Hung under a fixed plate beside a sliding beam, this housing carries a belt pulley and two idlers; 250 are needed a year. From the pulley's axis and the plate's underside, the two 60 x 95 x 18 mm bearings have their outer faces at Z 9 and Z -109, the lower one with a 101.6 mm snap ring ending 5.3 mm in; the 50 mm belt's middle is at Z -62, and the idlers, 88 x 54 mm, stand at (±80, -20) on axles with 36 mm heads, each seated in a 36 mm bush and drawn down by an M8 screw. The plate has a 100 mm centring bore 9.5 deep, M8 screws at (±80, 46) and (±132, -44) and a slot for a 6 mm dowel at (120, 0), and from Y -62.5 toward the beam it hangs 3.5 mm lower; a retainer under the lower bearing takes four M5 screws at (±39.6, ±39.6); the beam's side is at Y -65, and the belt loads the pulley with 6.9 kN and each idler with 6.6 kN.

Belt tracking depends on three parallel axes, so the collar and the bearing and axle seats are cut from the top in one set-up, in a block of 6061-T6. Only then is the belt's room milled in from the beam's side, so the bores are cut in solid metal.

One 95 mm bore runs right through and seats both bearings. The pulley can enter from below, and the lower bearing's snap ring stops in a 102.5 mm seat, 5.3 deep. The upper seat continues into a collar 9 mm high, which centres the housing in the plate.

The room is 270 mm long and 56 high, 1 mm clear above and below the idlers. It leaves a 34 mm roof, a 19 mm floor and 10 mm end walls. Each axle bore passes through the roof and 9 mm into the floor, so both ends of the axle are held. The 10 mm left below takes a countersunk M8. Four M5 threads underneath hold a bearing retainer.

The model, in build123d:

```python
"""Drive housing. z = 0 is its underside, 109 below the plate's; y = 0 is the middle of the beam, 120 in front of the pulley's axis.
BELT_Z, ROOM_FLOOR, HOUSING_Z, HOUSING_TOP and BEARING_TOP count from the beam's underside.
One bore seats both of the pulley's bearings, the upper one half in the collar. The belt's room opens toward the beam."""

import math
from build123d import *

PROFILE_H = 118
PITCH = {4: 0.7, 5: 0.8, 6: 1.0, 8: 1.25, 10: 1.5}
TAP_DRILL = {4: 3.3, 5: 4.2, 6: 5.0, 8: 6.8, 10: 8.5}
CLEARANCE = {4: 4.5, 5: 5.5, 6: 6.6, 8: 9.0, 10: 11.0}
DRILL_POINT, RUN_OUT = 140, 3  # degrees; pitches drilled beyond a blind thread
SEAT_LEAD, LEAD_IN, EDGE = 1, 0.5, 0.4
BELT_Z = 61
PULLEY_Y, IDLER_X, IDLER_Y = 120, 80, 100
IDLER_W = 54
SHAFT_D = 60
MAIN_BEARING = (SHAFT_D, 95, 18, 71, 84)  # 6012: bore, outside, width, inner and outer ring's shoulders
SNAP_RING = (101.6, 2.9, 5.3)  # on the lower 6012 NR, to ISO 464: outside, and its two sides from the bearing's face
TEETH_W = 52
FLANGE_T = 3
AXLE_HEAD = 36
AXLE_SEAT = 9
IDLER_GAP = 1
DOWEL_D = 6
DOWEL_HOLE = 9
HEAD_PLATE_Z = 5
HEAD_PLATE_T = 15
HEAD_REACH = 190
HEAD_ARC = 400
HEAD_CORNER = 3
HEAD_PLATE_TOP = HEAD_PLATE_Z + HEAD_PLATE_T
BEARING_SUNK = 6
HEAD_SCREWS = [(s * x, y) for s in (-1, 1) for x, y in ((80, 166), (132, 76))]
HEAD_THREAD = 16
COLLAR_D, COLLAR_PLAY = 100, 0.04  # the housing's collar centres it in the head plate
HEAD_DOWEL = (120, PULLEY_Y)  # and a dowel in a slot clocks it
HOUSING_L, HOUSING_FRONT = 290, 58
HOUSING_TOP = PROFILE_H + HEAD_PLATE_Z
ROOM_L, ROOM_H, ROOM_BACK, ROOM_R = 270, IDLER_W + 2 * IDLER_GAP, 145, 10.5
ROOM_FLOOR = BELT_Z - ROOM_H / 2
HOUSING_Z = BELT_Z - TEETH_W / 2 - FLANGE_T - MAIN_BEARING[2]
HOUSING_H = HOUSING_TOP - HOUSING_Z
BEARING_TOP = PROFILE_H + HEAD_PLATE_TOP - BEARING_SUNK
COLLAR_H = BEARING_TOP - HOUSING_TOP
AXLE_SINK = 18.2  # countersink for ISO 10642 M8
RETAINER_PCD = 112
RETAINER_THREAD = 11
SNAP_SEAT = (102.5, SNAP_RING[2])
ON_FLOOR = (Align.CENTER, Align.CENTER, Align.MIN)


def drill_depth(size, thread):
    return thread + RUN_OUT * PITCH[size]


def point_length(d):
    return d / 2 / math.tan(math.radians(DRILL_POINT / 2))


class Bore(BasePartObject):
    """A stepped hole down from the workplane: steps (diameter, depth), a chamfer at the mouth, and perhaps the drill's point."""

    def __init__(self, *steps, lead=EDGE, point=False):
        side, top = [(0, 0), (steps[0][0] / 2 + lead, 0)] if lead else [(0, 0)], lead
        for d, depth in steps:
            side += [(d / 2, -top), (d / 2, -depth)]
            top = depth
        side.append((0, -top - point * point_length(steps[-1][0])))
        section = Face(Wire.make_polygon([(r, 0, z) for r, z in side]))
        super().__init__(Solid.revolve(section, 360, Axis.Z), mode=Mode.SUBTRACT)


class Tapped(Bore):
    """A metric thread, blind unless through; seat is a centring bore (diameter, depth) at its mouth."""

    def __init__(self, size, thread, through=False, seat=None, lead=EDGE):
        steps = [seat] * bool(seat) + [(size, thread)] + [(TAP_DRILL[size], drill_depth(size, thread))] * (not through)
        super().__init__(*steps, lead=lead, point=not through)


def facing(direction, points):
    """Workplanes at the points, whose normal is the direction."""
    return Locations(*[Plane(point, z_dir=direction).location for point in points])


def grid(across, up, centre=(0, 0)):
    return [(centre[0] + i * across / 2, centre[1] + k * up / 2) for i, k in ((-1, -1), (1, -1), (1, 1), (-1, 1))]


NZ = (0, 0, -1)


def head_outline(length, front):
    """Plan of head plate and housing: straight front and ends, and one curve behind."""
    with BuildSketch(mode=Mode.PRIVATE) as plan:
        with Locations((0, HEAD_REACH - HEAD_ARC)):
            Circle(HEAD_ARC)
        with Locations((0, front)):
            Rectangle(length, HEAD_REACH, align=(Align.CENTER, Align.MIN), mode=Mode.INTERSECT)
        fillet(plan.vertices().group_by(Axis.Y)[-1], HEAD_CORNER)
    return plan.sketch


IDLERS = [(s * IDLER_X, IDLER_Y) for s in (-1, 1)]
RETAINER_HOLES = grid(RETAINER_PCD / math.sqrt(2), RETAINER_PCD / math.sqrt(2))

with BuildPart() as housing:
    with BuildSketch():
        add(head_outline(HOUSING_L, HOUSING_FRONT))
    extrude(amount=HOUSING_H)
    chamfer(housing.edges().filter_by(Plane.XY), EDGE)
    with Locations((0, PULLEY_Y, HOUSING_H)):
        Cylinder((COLLAR_D - COLLAR_PLAY) / 2, COLLAR_H, align=ON_FLOOR)
    chamfer(housing.edges().group_by(Axis.Z)[-1], LEAD_IN)
    with BuildSketch(Plane.XZ.offset(-HOUSING_FRONT)):
        with Locations((0, BELT_Z - HOUSING_Z)):
            RectangleRounded(ROOM_L, ROOM_H, ROOM_R)
    extrude(amount=HOUSING_FRONT - ROOM_BACK, mode=Mode.SUBTRACT)
    with Locations((0, PULLEY_Y, HOUSING_H + COLLAR_H)):
        Bore((MAIN_BEARING[1], HOUSING_H + COLLAR_H))
    with facing(NZ, [(0, PULLEY_Y, 0)]):
        Bore(SNAP_SEAT)
    with facing(NZ, [(0, PULLEY_Y, SNAP_SEAT[1])]):
        Bore((MAIN_BEARING[1], 2 * SEAT_LEAD), lead=SEAT_LEAD)
    with Locations(*[(x, y, HOUSING_H) for x, y in IDLERS]):
        Bore((AXLE_HEAD, HOUSING_TOP - ROOM_FLOOR + AXLE_SEAT), lead=LEAD_IN)
    with Locations(*[(x, y, HOUSING_H) for x, y in HEAD_SCREWS]):
        Tapped(8, HEAD_THREAD)
    with Locations((*HEAD_DOWEL, HOUSING_H)):
        Bore((DOWEL_D, DOWEL_HOLE), point=True)
    with facing(NZ, [(x, y, 0) for x, y in IDLERS]):
        Bore((CLEARANCE[8], ROOM_FLOOR - HOUSING_Z), lead=(AXLE_SINK - CLEARANCE[8]) / 2)
    with facing(NZ, [(x, PULLEY_Y + y, 0) for x, y in RETAINER_HOLES]):
        Tapped(5, RETAINER_THREAD)

result = housing.part
```
